Design a servo motor's rear end frame, 2,000 a year. Positions run rearward from the barrel joint; angles run anticlockwise from the right, seen from the rear.

- Barrel: 102.4 mm register, 5.5 mm deep, with a 100 × 1.5 mm O-ring. On a 117 mm circle: M6 bolts entering 10 mm, at 26.5° and every 90°; a 3 mm dowel at 153.5°.
- Bearing: 40 × 12 mm from 1 mm, sliding against a 3 mm high spring without creep; 108 N.
- Shaft: runs on to the resolver, with a 22 mm spacer on it from 13 to 17 mm.
- Winding: radii 30.1 to 44.6 mm, back to 11.3 mm.
- Resolver: 37 mm rim from 22 mm, turnable; three M3 cleat screws on a 45 mm circle.
- Cover at 50 mm: 108 mm disc, four M4 screws on a 99 mm circle.
- Two upward receptacles: bodies 30.2 and 23.9 mm, reaching 8 mm down; M3 holes on 29.4 and 24.6 mm squares. Winding leads, in a grommet for a 10 mm hole, and resolver leads reach them via M3 saddles; one M4 earth screw.
- M8 × 1 taper drain plugs, 8 mm long, above and below, at 7.5 mm.
- Hose cleaning; at most 135 mm wide.

Cooling fins, a connector platform and two inside rooms suit a gravity die casting in A356. Its body has 1.5° draft, and the groove flanks have 3° so that they release from the slides.

A hub reaches forward inside the end turns, saving length. Its bearing bore is 40.02 mm for sliding, with an O-ring groove that stops the outer ring creeping. A 6 mm wall behind the spring, 3.5 mm where the power passage cuts into it, separates the winding from the resolver. The resolver register is 37.02 mm, in a 3 mm high pad, so the stator can turn before the cleats clamp it.

The platform is 99 mm wide and 58 mm above the axis. Wells of 31 and 24.5 mm, each 9 mm deep, clear the receptacle bodies; passages of 20 and 16 mm lead the wires down. A 10 mm hole takes the winding leads through the wall. At the rear, the O-ring groove lies inside the cover screws, keeping their holes outside the seal.

The lower drain plug's hole falls on the middle cooling groove, which would open the thread on two sides down to 4 mm, while the plug's taper wedges at 1.5 mm; the grooves beside it would leave only 0.5 mm of wall. So a block 18 mm wide fills these three grooves up to the fins' tops, from the barrel joint to 8 mm behind the plug's axis, and the plug wedges in a whole thread. The block's rear face has 3° of draft, like the groove flanks.

The model, in FreeCAD:

```python
"""Rear housing. z runs rearward from the motor's flange face, so the barrel joint lies at z = 157; y is up."""

import FreeCAD as App
import Part
from FreeCAD import Vector
from math import acos, cos, degrees, hypot, radians, sin, sqrt, tan

HOUSING_Z, HOUSING_L, REAR_L = 55, 102, 50
REAR_Z = HOUSING_Z + HOUSING_L
END_Z = REAR_Z + REAR_L
LEAD_IN = 0.5
BODY, LAND = 117, 32
SCALLOP_R = BODY / 2 - LAND
FRAME_D = 108  # the frame size: the circle through the grooves' floors
GROOVES = 7
GROOVE_PITCH = 6
GROOVE_X = [(k - (GROOVES - 1) / 2) * GROOVE_PITCH for k in range(GROOVES)]
TIE_CIRCLE = 117
TIE_ANGLE = 26.5
TIE_D = 6
TIE_THREAD = 11.5
DOWEL_D = 3
DOWEL_DEPTH = 5.5
DOWEL_PLAY = 0.2
PLUG_D = 8
PLUG_SPOT = 8.1
REAR_PLUG_Z = 164.5
PLUG_PITCH = 1
PLUG_SINK = 1.5
PLUG_THREAD = 9.5
REAR_PLUG_TOP = 58
PLUG_BLOCK = 8  # the grooves round the lower plug are filled from the joint to this far behind its axis, so that its thread is whole
ORING_D = 100
ORING_GROOVE = 2
ORING_GLAND = 1.2
ORING_AT = 2.2
REGISTER_D, REGISTER_PLAY, SPIGOT_L, SPIGOT_BORE = ORING_D + 2 * ORING_GLAND, 0.04, 5, 95
REAR_BEARING, REAR_BEARING_Z, SLIDING_FIT = (17, 40, 12, 24.4), 158, 0.02  # 6203-2RS
CREEP_RING_Z = REAR_BEARING_Z + REAR_BEARING[2] / 2  # an O-ring keeps the sliding outer ring from creeping in the warm aluminium
SPRING_Z = REAR_BEARING_Z + REAR_BEARING[2]
SPRING_H = 3
DIE_DRAFT, FIN_DRAFT, FIN_FALL, DIE_STOCK = 1.5, 3, 3, 1.5  # the fins' tops fall toward the rear more steeply than the lands
DIE_GROOVE_W = 3.3  # narrower than the 3.5 mm grooves of the extruded barrel, so that the fins fill
PLATFORM_W, PLATFORM_Y, PLATFORM_R = 99, 58, 2
WALL_Z, WALL_T, PAD_H, PAD_D, REAR_HUB_D, REAR_ROOM_D, REAR_THROAT_D = SPRING_Z + SPRING_H, 6, 3, 53, 50, 82, 24
FLOOR_Z = WALL_Z + WALL_T
PAD_Z = FLOOR_Z + PAD_H
GROMMET_Y = 34
GROMMET_HOLE = 10
BOSS_R, BOSS_D, SADDLE_ANGLES, EARTH_ANGLE = 32, 12, (0, 180), 270
RESOLVER_D = 37
CLEAT_CIRCLE = 45
CLEAT_ANGLES = (90, 210, 330)
COVER_CIRCLE = 99
COVER_ORING_D, COVER_GLAND = 87, 1.15  # squeezed 23%, inside the screws; the cover seats on bare metal, which earths it
RECEPTACLE_Z = 186.5
POWER = dict(x=20.5, holes=29.4, well=31, passage=20)
FEEDBACK = dict(x=-27, holes=24.6, well=24.5, passage=16)
WELL_DEPTH = 9
PASSAGE_Y = 26
PITCH = {3: 0.5, 4: 0.7, 6: 1, PLUG_D: PLUG_PITCH}
COVER_THREAD = 10
CLEAT_THREAD = 6
RECEPTACLE_THREAD = 7
ORIGIN, X, Y, Z = Vector(0, 0, 0), Vector(1, 0, 0), Vector(0, 1, 0), Vector(0, 0, 1)


def polar(radius, angle):
    return radius * cos(radians(angle)), radius * sin(radians(angle))


def circle_of(diameter, count, start=0):
    return [polar(diameter / 2, start + k * 360 / count) for k in range(count)]


def square_of(side):
    return [(x * side / 2, y * side / 2) for x, y in ((1, 1), (-1, 1), (-1, -1), (1, -1))]


TIES = circle_of(TIE_CIRCLE, 4, TIE_ANGLE)
REAR_DOWEL = circle_of(TIE_CIRCLE, 4, 90 - TIE_ANGLE)[1]
CLEATS = [polar(CLEAT_CIRCLE / 2, angle) for angle in CLEAT_ANGLES]
COVER_SCREWS = circle_of(COVER_CIRCLE, 4)
SADDLES, EARTH = [polar(BOSS_R, angle) for angle in SADDLE_ANGLES], polar(BOSS_R, EARTH_ANGLE)


def outline(points, corners=(), r=0):
    """A face through the points, with the numbered corners rounded."""
    ends, arcs = [], {}
    for k, p in enumerate(points):
        if k not in corners:
            ends.append((p, p))
            continue
        u = (points[k - 1] - p).normalize()
        v = (points[(k + 1) % len(points)] - p).normalize()
        half = u.getAngle(v) / 2
        start, end = p + u * (r / tan(half)), p + v * (r / tan(half))
        middle = p + (u + v).normalize() * (r / sin(half) - r)
        arcs[k] = Part.Arc(start, middle, end).toShape()
        ends.append((start, end))
    edges = []
    for k in range(len(points)):
        edges.append(Part.makeLine(ends[k - 1][1], ends[k][0]))
        if k in arcs:
            edges.append(arcs[k])
    return Part.Face(Part.Wire(edges))


def turned(points, corners=(), r=0):
    """The solid that an outline of (radius, z) sweeps about z."""
    return outline([Vector(radius, 0, z) for radius, z in points], corners, r).revolve(ORIGIN, Z, 360)


def drilled_depth(d, thread):
    """Depth of a tap drill's full diameter under a blind thread."""
    return thread + 3 * PITCH[d]


def blind_tap(d, thread):
    """A tapped blind hole from z = 0 downward, with its drill's point."""
    core, depth = (d - PITCH[d]) / 2, drilled_depth(d, thread)
    return turned([(0, 0), (d / 2, 0), (d / 2, -thread), (core, -thread), (core, -depth), (0, -depth - core * tan(radians(20)))])


def drilled(d, depth, point=140):
    """A drilled blind hole from z = 0 downward."""
    return turned([(0, 0), (d / 2, 0), (d / 2, -depth), (0, -depth - d / 2 / tan(radians(point / 2)))])


def plug_hole(top):
    """A spot-faced, tapped hole along y; only its core goes on into the motor's inside."""
    r, spot, core = PLUG_D / 2, PLUG_SPOT / 2, (PLUG_D - PLUG_PITCH) / 2
    steps = [(0, 3), (spot, 3), (spot, -PLUG_SINK), (r, -PLUG_SINK), (r, -PLUG_THREAD), (core, -PLUG_THREAD), (core, -18), (0, -18)]
    return turned([(radius, top + h) for radius, h in steps]).rotated(ORIGIN, X, -90)


def spigot_outline(z, sense):
    """A spigot with its O-ring groove and lead-in, standing on the joint face at z."""
    r, root = (REGISTER_D - REGISTER_PLAY) / 2, ORING_D / 2
    near, far = ORING_AT - ORING_GROOVE / 2, ORING_AT + ORING_GROOVE / 2
    rim = [(r, 0), (r, near), (root, near), (root, far), (r, far), (r, SPIGOT_L - 1), (r - LEAD_IN, SPIGOT_L)]
    return [(radius, z + sense * h) for radius, h in rim]


def groove_floor(x):
    return sqrt((FRAME_D / 2) ** 2 - x ** 2)


def scallops():
    """The drafted hollows at the body's corners on the +x side; the upper one ends at the platform's flank, with a rounded root."""
    shrink, half = REAR_L * tan(radians(DIE_DRAFT)), BODY / 2
    lower = Part.makeCone(SCALLOP_R, SCALLOP_R + shrink, REAR_L, Vector(half, -half, REAR_Z))
    # The root's centre lies a root radius from both the flank and the scallop
    x = PLATFORM_W / 2 + PLATFORM_R
    lean = acos((half - x) / (SCALLOP_R - PLATFORM_R))
    y = half - (SCALLOP_R - PLATFORM_R) * sin(lean)
    lean = degrees(lean)
    upper = Part.makeCone(SCALLOP_R, SCALLOP_R + shrink, REAR_L, Vector(half, half, REAR_Z), Z, 180 - lean)
    upper = upper.rotated(Vector(half, half, 0), Z, 180 + lean)
    root = Part.makeCone(PLATFORM_R, PLATFORM_R + shrink, REAR_L, Vector(x, y, REAR_Z), Z, lean).rotated(Vector(x, y, 0), Z, 180)
    flank = outline([Vector(PLATFORM_W / 2, y, REAR_Z), Vector(half + 5, y, REAR_Z), Vector(half + 5, y, END_Z),
                     Vector(PLATFORM_W / 2 - shrink, y, END_Z)]).extrude(Vector(0, 30, 0))
    return [lower, upper.multiFuse([root, flank]).removeSplitter()]


def rear_outside():
    """The rear housing's drafted body with its platform and grooves."""
    half = BODY / 2
    end = half - REAR_L * tan(radians(DIE_DRAFT))
    outside = outline([Vector(-half, -half, REAR_Z), Vector(half, -half, REAR_Z), Vector(end, -half, END_Z),
                       Vector(-end, -half, END_Z)]).extrude(Vector(0, half + PLATFORM_Y, 0))
    outside = outside.common(outline([Vector(-half, -half, REAR_Z), Vector(-half, PLATFORM_Y, REAR_Z), Vector(-half, PLATFORM_Y, END_Z),
                                      Vector(-half, -end, END_Z)]).extrude(Vector(BODY, 0, 0)))
    for scallop in scallops():
        outside = outside.cut(scallop).cut(scallop.mirror(ORIGIN, X))
    outside = outside.removeSplitter()
    outside = outside.makeFillet(PLATFORM_R, [e for e in outside.Edges if e.BoundBox.ZLength > 1
                                              and all(abs(v.Y - PLATFORM_Y) < 1e-5 for v in e.Vertexes)])
    for angle in (180, 270, 360):
        outside = outside.cut([fin_gap(x).extrude(Vector(0, 0, REAR_L)).rotated(ORIGIN, Z, angle) for x in GROOVE_X])
    # A block fills the three grooves round the lower drain plug; its flanks lie within fins, and its rear face is drafted for the slide
    root, mouth, back = FRAME_D / 2 - 2, BODY / 2 + 1, REAR_PLUG_Z + PLUG_BLOCK
    side = -1.5 * GROOVE_PITCH
    block = outline([Vector(side, -root, REAR_Z), Vector(side, -mouth, REAR_Z), Vector(side, -mouth, back),
                     Vector(side, -root, back + (mouth - root) * tan(radians(FIN_DRAFT)))]).extrude(Vector(3 * GROOVE_PITCH, 0, 0))
    outside = outside.fuse(block).removeSplitter()
    fall = Part.makeBox(10, 2 * GROOVE_X[-1], 3 * REAR_L, Vector(0, -GROOVE_X[-1], -1.5 * REAR_L))
    fall = fall.rotated(ORIGIN, Y, -FIN_FALL).translated(Vector(BODY / 2 - 0.3, 0, REAR_Z))
    for angle in (180, 270, 360):
        outside = outside.cut(fall.rotated(ORIGIN, Z, angle))
    return outside.removeSplitter()


def fin_gap(x):
    """A die-cast groove with drafted flanks and a round floor."""
    floor, mouth = groove_floor(x), BODY / 2 + 1
    half = DIE_GROOVE_W / 2 - (BODY / 2 - floor) * tan(radians(FIN_DRAFT))
    wide = DIE_GROOVE_W / 2 + tan(radians(FIN_DRAFT))
    return outline([Vector(floor, x - half, REAR_Z), Vector(mouth, x - wide, REAR_Z), Vector(mouth, x + wide, REAR_Z),
                    Vector(floor, x + half, REAR_Z)], (0, 3), 1.1)


def lead_room():
    """The rear housing's cored ring in front of the bearing wall."""
    slope, front, wall = tan(radians(2 * DIE_DRAFT)), REAR_Z - SPIGOT_L - 3, SPIGOT_BORE / 2 - DIE_STOCK
    return turned([(REAR_HUB_D / 2 - 3 * slope, front), (wall + 3 * slope, front), (wall - (WALL_Z - front - 3) * slope, WALL_Z),
                   (REAR_HUB_D / 2 + (WALL_Z - front - 3) * slope, WALL_Z)], (2, 3), 1.5)


def lead_room_outline():
    """The bore that takes the rear end turns, from the spigot."""
    r, mouth = SPIGOT_BORE / 2, REAR_Z - SPIGOT_L
    return [(r + LEAD_IN, mouth), (r, mouth + LEAD_IN), (r, WALL_Z - 4), (r - 3, WALL_Z - 1)]


def resolver_room():
    """The rear housing's cored room behind the bearing wall, less the resolver's pad and the bosses for wire saddles and earth."""
    slope = tan(radians(DIE_DRAFT))
    room = turned([(0, FLOOR_Z), (REAR_ROOM_D / 2, FLOOR_Z), (REAR_ROOM_D / 2 + (END_Z + 3 - FLOOR_Z) * slope, END_Z + 3), (0, END_Z + 3)], (1,), 1)
    shrink = PAD_H * tan(radians(5))
    pad = Part.makeCone(PAD_D / 2, PAD_D / 2 - shrink, PAD_H, Vector(0, 0, FLOOR_Z))
    r, root = BOSS_D / 2, BOSS_R - BOSS_D
    boss = Part.makeCone(r, r - shrink, PAD_H, Vector(BOSS_R, 0, FLOOR_Z), Z, 180).rotated(Vector(BOSS_R, 0, 0), Z, -90)
    arm = outline([Vector(root, -r, FLOOR_Z), Vector(root, r, FLOOR_Z), Vector(root, r - shrink, PAD_Z),
                   Vector(root, shrink - r, PAD_Z)]).extrude(Vector(BOSS_D, 0, 0))
    boss = boss.fuse(arm).removeSplitter()
    room = room.cut(pad)
    for angle in (*SADDLE_ANGLES, EARTH_ANGLE):
        room = room.cut(boss.rotated(ORIGIN, Z, angle))
    room = room.removeSplitter()
    foot = [e for e in room.Edges if all(abs(v.Z - FLOOR_Z) < 1e-5 and hypot(v.X, v.Y) < REAR_ROOM_D / 2 - 2 for v in e.Vertexes)]
    return room.makeFillet(1.5, foot)


def rear_bore_outline():
    """Bearing seat, throat and resolver register of the rear housing, from the front."""
    seat, register, front = (REAR_BEARING[1] + SLIDING_FIT) / 2, (RESOLVER_D + SLIDING_FIT) / 2, REAR_Z - SPIGOT_L
    return [(seat + LEAD_IN, front), (seat, front + LEAD_IN), (seat, WALL_Z), (REAR_THROAT_D / 2, WALL_Z), (REAR_THROAT_D / 2, FLOOR_Z), (register, FLOOR_Z),
            (register, PAD_Z - LEAD_IN), (register + LEAD_IN, PAD_Z)]


housing = rear_outside()
housing = housing.fuse(turned([(0, REAR_Z), *spigot_outline(REAR_Z, -1), (0, REAR_Z - SPIGOT_L)])).removeSplitter()
housing = housing.cut(lead_room())
housing = housing.cut(turned([(lead_room_outline()[-1][0], REAR_Z - SPIGOT_L), *lead_room_outline()]))
housing = housing.cut(resolver_room())
housing = housing.cut(turned([(0, REAR_Z - SPIGOT_L), *rear_bore_outline(), (0, PAD_Z)]))
housing = housing.cut(Part.makeCylinder(REAR_BEARING[1] / 2 + ORING_GLAND, ORING_GROOVE, Vector(0, 0, CREEP_RING_Z - ORING_GROOVE / 2)))
for receptacle in (POWER, FEEDBACK):
    middle = Vector(receptacle["x"], PLATFORM_Y, RECEPTACLE_Z)
    housing = housing.cut(Part.makeCylinder(receptacle["well"] / 2, WELL_DEPTH, middle, -Y))
    housing = housing.cut(Part.makeCylinder(receptacle["passage"] / 2, PLATFORM_Y - PASSAGE_Y, middle, -Y))
    tap = blind_tap(3, RECEPTACLE_THREAD).rotated(ORIGIN, X, -90)
    for x, z in square_of(receptacle["holes"]):
        housing = housing.cut(tap.translated(middle + Vector(x, 0, z)))
for x, y in TIES:
    housing = housing.cut(blind_tap(TIE_D, TIE_THREAD).rotated(ORIGIN, X, 180).translated(Vector(x, y, REAR_Z)))
housing = housing.cut(drilled(DOWEL_D + DOWEL_PLAY, DOWEL_DEPTH).rotated(ORIGIN, X, 180).translated(Vector(*REAR_DOWEL, REAR_Z)))
inner, outer = COVER_ORING_D / 2, COVER_ORING_D / 2 + ORING_GROOVE
housing = housing.cut(turned([(inner, END_Z - COVER_GLAND), (outer, END_Z - COVER_GLAND), (outer, END_Z), (inner, END_Z)]))
for x, y in COVER_SCREWS:
    housing = housing.cut(blind_tap(4, COVER_THREAD).translated(Vector(x, y, END_Z)))
for x, y in CLEATS:
    housing = housing.cut(blind_tap(3, CLEAT_THREAD).translated(Vector(x, y, PAD_Z)))
for d, places in ((3, SADDLES), (4, [EARTH])):
    for x, y in places:
        housing = housing.cut(Part.makeCylinder(d / 2, WALL_T + PAD_H, Vector(x, y, WALL_Z)))
housing = housing.cut(Part.makeCylinder(GROMMET_HOLE / 2, WALL_T, Vector(0, GROMMET_Y, WALL_Z)))
for angle in (0, 180):
    housing = housing.cut(plug_hole(REAR_PLUG_TOP).rotated(ORIGIN, Z, angle).translated(Vector(0, 0, REAR_PLUG_Z)))

result = housing.removeSplitter()
Part.show(result)
```
